- Non-slip foot for a kettle's power base, pushed in by hand and not to drop out when the base is lifted.
- Datum: the table.
- Housing floor: 2 mm thick, its underside 2 mm above the table, with a 3.6 mm round hole.
- Flat floor round the hole: 10 mm across underneath, 6 mm on top. Free height above the floor: 12.5 mm.
- The full kettle weighs 27 N on five feet, evenly spaced in a ring; on an uneven top three may carry it all, one of them 12 N.
- Hot spills, detergent and wet worktops; must not mark the surface.
- Five per kettle: 1,000,000 a year.

Grip on a wet worktop and a push fit both point to rubber. EPDM stands hot water and detergent. At a million a year the feet are compression moulded in many cavities, parted at the top of the pad, and the barb is soft enough to strip out.

The pad is 2 mm high, 9 mm across at the housing and 8.2 mm at the table. At 12 N it bears only 0.23 N/mm². A 3.6 mm stem fills the hole through the 2 mm floor. Above it the barb widens to 4.8 mm, so it catches by 0.6 mm all round, then narrows to 2.6 mm to find the hole easily. It ends 2.5 mm above the floor.

The part in CadQuery (millimetres):

```python
"""Foot."""

import cadquery as cq

WALL = 2
BASE_Z = 2
FOOT_D = 9
FOOT_STEM = 3.6

stem, top = FOOT_STEM / 2, BASE_Z + WALL

result = (
    cq.Workplane("YZ")
    .polyline([
        (0, 0),
        (FOOT_D / 2 - 0.4, 0),
        (FOOT_D / 2, BASE_Z),
        (stem, BASE_Z),
        (stem, top),
        (stem + 0.6, top),
        (stem + 0.6, top + 0.5),
        (stem - 0.5, top + 2.5),
        (0, top + 2.5),
    ])
    .close()
    .revolve(360, (0, 0, 0), (0, 1, 0))
)
```
